The base joins the feet of two upright side plates and fixes their 1.7 kg machine to an appliance's lid. Datum: x from the left end of the plates' feet, y from midway between them, z from the lid.

- Plates: 187 mm long at the foot, 5 mm thick, inner faces at y = ±33.5. Each has a slot from x = 105.85 to 138.15 and z = 5 to 10.3, and holes for M4 × 16 screws at x = 25 and 95.5, z = 7.5.
- Lid: M6 bolts at x = 129, y = ±46.5. Separate pads fill the 5 mm under the base there.
- A 50 mm flange, centred on x = 164, y = 0, must stay free.
- A push on the machine loads one bolt with up to 47 N.
- Dry, indoors.
- 800 a year, with no money for tooling.

Everything this part needs lies in its outline, so it is laser-cut from 5 mm acrylic without a tool. The plates' slots are 5.3 mm high, which leaves 0.3 mm for the sheet's tolerance. The sheet must be extruded: at ±5% it is at most 5.25 mm thick, while cast sheet may reach 5.9 mm and wouldn't enter.

Two lugs, 32 mm wide, pass through the slots to the bolts. Their 8 mm holes give an M6 bolt 1 mm each way. Where a lug leaves the base, 47 N × 13 mm over 32 × 5² / 6 mm³ is about 4.6 MPa, low for acrylic.

The M4 screws run into open slots 13 mm deep. Each crosses a 7.3 × 5.3 mm pocket, 4.5 mm from the edge, that takes a lock nut, so no thread is cut in acrylic.

A 52 mm opening clears the flange by 1 mm all round and leaves 7.5 mm of material at each side. It runs out through the right edge, 40 mm wide.

The model, in build123d:

```python
"""Base."""

from functools import cache
from build123d import *

PLATE = 5
GAP = 67  # between the side plates
INNER, OUTER = GAP / 2, GAP / 2 + PLATE
M4_CLEAR = 4.5
PLATE_W = 187
CREST, CREST_R = (148, 128.8), 16
PLUNGE_X = CREST[0] + CREST_R
BASE_X = (2, 183)
BASE_SCREWS_X = (25, 95.5)
LUG_X, LUG_TIP, LUG_HOLE_AT, LUG_HOLE = (106, 138), (122, 56), (129, 46.5), 8
PILOT_CUT_R, PILOT_MOUTH = 26, 18
NUT_SLOT_AT, NUT_SLOT, SCREW_SLOT = 4.5, (7.3, 5.3), 13
SUBTRACT = Mode.SUBTRACT


def outline(corners):
    """A face through corners (x, y) or (x, y, radius), looking up."""
    with BuildSketch() as sketch:
        Polygon([c[:2] for c in corners], align=None)
        for x, y, *radius in corners:
            if radius and radius[0]:
                fillet(sketch.vertices().sort_by_distance((x, y, 0))[0], radius[0])
    face = sketch.face()
    return face if face.normal_at().Z > 0 else -face


def span(x0, x1, y0, y1, radius=0):
    return outline([(x0, y0, radius), (x1, y0, radius), (x1, y1, radius), (x0, y1, radius)])


@cache
def make_base():
    """It is open round the appliance's flange; the lugs are for fixing it to the appliance's lid. z = 0 is its underside, 5 mm above the lid."""
    with BuildPart() as part:
        with BuildSketch():
            add(outline([(BASE_X[0], 0), (BASE_X[1], 0), (BASE_X[1], INNER, 2), (LUG_X[1], INNER), (LUG_X[1], LUG_TIP[1], 3), (*LUG_TIP, 3),
                         (LUG_X[0], OUTER + 1, 2), (LUG_X[0], INNER), (BASE_X[0], INNER, 2)]))
            with Locations(LUG_HOLE_AT):
                Circle(LUG_HOLE / 2, mode=SUBTRACT)
            for x in BASE_SCREWS_X:
                add(span(x - M4_CLEAR / 2, x + M4_CLEAR / 2, INNER - SCREW_SLOT, INNER), mode=SUBTRACT)
                add(span(x - NUT_SLOT[0] / 2, x + NUT_SLOT[0] / 2, INNER - NUT_SLOT_AT - NUT_SLOT[1], INNER - NUT_SLOT_AT), mode=SUBTRACT)
            mirror(about=Plane.XZ)
            with Locations((PLUNGE_X, 0)):
                Circle(PILOT_CUT_R, mode=SUBTRACT)
            add(span(PLUNGE_X, PLATE_W, -PILOT_MOUTH - 2, PILOT_MOUTH + 2), mode=SUBTRACT)
        extrude(amount=PLATE, dir=(0, 0, 1))
    return part.part


result = make_base()
```
